Design the link that carries a robot arm's wrist servo out from its elbow, in 8 g or less. Measure from the elbow axis, at the face of a round horn 20 mm across. That horn has holes for 1.7 mm screws 8 mm out, along and across the link, and a central screw with a 4 mm head that must be reachable from the far side. The micro servo lies flat on the same face as the horn, with its bottom 122 mm along and its output axis 9.5 mm below the link's middle. Its flanges end 140.3 mm along and span from 11.9 mm above the middle to 20.3 mm below. The wrist's horn turns beyond it, with the back of its arms 151.5 mm along. With a 15 g cup the elbow carries 0.052 N m; it stalls at 0.18 N m. One a year, for a dry room.

The weight limit settles the material: a 160 x 48 mm strip of 5 mm foam board weighs just under 6 g. It is a plain rectangle, cut with a sharp knife along a steel rule, with drilled fixing holes, quick to make once. It must not be laser-cut: the board's polystyrene core melts back from the beam and can catch fire.

The strip starts 13 mm behind the elbow axis, so the whole 10 mm radius of the horn bears on it. It ends at 147 mm, past the servo's flanges but 4.5 mm short of the wrist horn's turning arms.

The 48 mm width puts the board's depth in the direction of the load and leaves 3.7 mm below the servo's lower flange. Solid, the section would see 52 / (5 x 48² / 6) = 0.03 MPa.

Four 1.8 mm holes match the horn and set its angle. A 6 mm hole on the axis gives access to the horn screw.

The model, in build123d:

```python
"""Forearm."""

from build123d import *

BOARD_T = 5
STRIP_W = 48  # platform and both arms come from one strip
DRIVER_HOLE_D = 6  # lets the horn screws of shoulder and elbow through
LINK_HOLE_D = 1.8
DOWEL_D = 1.2
DOWEL_DEPTH = 4
FOREARM_HEEL, FOREARM_NOSE = 13, 147
HORN_HOLE_END = 2
HORN_HOLE_PITCH = 2.2
DISC_D = 20


def horn_holes(reach, angles, inward=0):
    """On each of these arms of a horn, the outermost hole, or one so many further in."""
    return [Rot(0, 0, angle) * Pos(reach - HORN_HOLE_END - inward * HORN_HOLE_PITCH, 0) for angle in angles]


DISC_ROWS = (0, 90, 180, 270)
DISC_FIXINGS = horn_holes(DISC_D / 2, DISC_ROWS)


def strip(back, front, driver_hole=True):
    with BuildSketch() as outline:
        with Locations((-back, 0)):
            Rectangle(back + front, STRIP_W, align=(Align.MIN, Align.CENTER))
        if driver_hole:
            Circle(DRIVER_HOLE_D / 2, mode=Mode.SUBTRACT)
    return outline.sketch


def forearm_outline():
    return strip(FOREARM_HEEL, FOREARM_NOSE)


outline = forearm_outline()
screws = DISC_FIXINGS
dowels = ()

with BuildPart() as board:
    extrude(outline, amount=BOARD_T, dir=(0, 0, 1))
    for places, diameter, depth in ((screws, LINK_HOLE_D, BOARD_T), (dowels, DOWEL_D, DOWEL_DEPTH)):
        if places:
            with Locations(*[place * Rot(180, 0, 0) for place in places]):
                Hole(diameter / 2, depth)

result = board.part
```
